A stepper motor's rotor has four toothed cups, each 11 mm long and built up from sheets. Design the sheet.

- The motor makes 200 steps a turn with two phases. The stator's teeth are pitched at 7.2° and about 0.9 mm wide, in a 35.16 mm bore; the air gap is 0.08 mm.
- The cup is pressed on a shaft whose knurl is ground to 10.54 mm. A plain length, 10.4 mm in diameter, leads it on.
- A ring magnet, 32 mm outside and 11 mm inside, lies against one end of the cup.
- The motor's 1.8 N m is shared by the four cups.
- A cup is handled as one piece, and its outside is ground on the shaft.
- Needed: 1.68 million sheets a year, 21 to a cup. The 22nd and last sheet of each cup is a part of its own, pierced right through where the others have their interlocks.

Fifty teeth match the stator's 7.2° pitch and give 200 steps with two phases. The sheet is M400-50A electrical steel, 0.5 mm thick, from a progressive die, as 1.68 million a year demands.

The outside is 35 mm once it is ground, which leaves the 0.08 mm gap. The model shows this ground size; the die must punch the sheet to 35.2 mm, which leaves 0.1 mm all round to grind off. The tooth gaps are 1.3 mm wide and 1 mm deep with round bottoms, so the teeth are 0.9 mm wide at the tip, like those they face.

The bore is punched to 10.45 mm. It slips over the 10.4 mm lead and then grips the knurl with 0.09 mm of interference. Each cup passes on 0.45 N m, which is only about 85 N at the knurl.

Four pegs of 2 mm, half-sheared by 0.25 mm and 0.02 mm larger than their pits, hold the sheets of a cup together. They sit at radius 11 mm, in the solid web between bore and teeth. The magnet covers that radius, so the pierced last sheet takes in the pegs of the one before it and leaves the cup's end flat.

The model, in CadQuery:

```python
"""Rotor lamination."""

import cadquery as cq

SHEET = 0.5
ROTOR_D = 35
TEETH = 50
TOOTH_GAP = 1.3
LOCK_D, LOCK_H, LOCKS, LOCK_PRESS = 2, 0.25, 4, 0.02  # half-sheared interlocks; a peg is that much larger than its pit
ROTOR_LOCK_R = 11
LOCK_ANGLE = 45
CORE_BORE = 10.45
ROTOR_GAP = (17.15, 17.6)

sheet = (
    cq.Workplane("XY")
    .circle(ROTOR_D / 2)
    .circle(CORE_BORE / 2)
    .extrude(SHEET)
)
gaps = (
    cq.Workplane("XY")
    .polarArray(sum(ROTOR_GAP) / 2, 0, 360, TEETH)
    .slot2D(ROTOR_GAP[1] - ROTOR_GAP[0] + TOOTH_GAP, TOOTH_GAP)
    .extrude(SHEET)
)
pits = (
    cq.Workplane("XY")
    .polarArray(ROTOR_LOCK_R, LOCK_ANGLE, 360, LOCKS)
    .circle(LOCK_D / 2)
    .extrude(LOCK_H)
)
pegs = (
    cq.Workplane("XY", origin=(0, 0, SHEET))
    .polarArray(ROTOR_LOCK_R, LOCK_ANGLE, 360, LOCKS)
    .circle((LOCK_D + LOCK_PRESS) / 2)
    .extrude(LOCK_H)
)

result = sheet.cut(gaps).cut(pits).union(pegs)
```
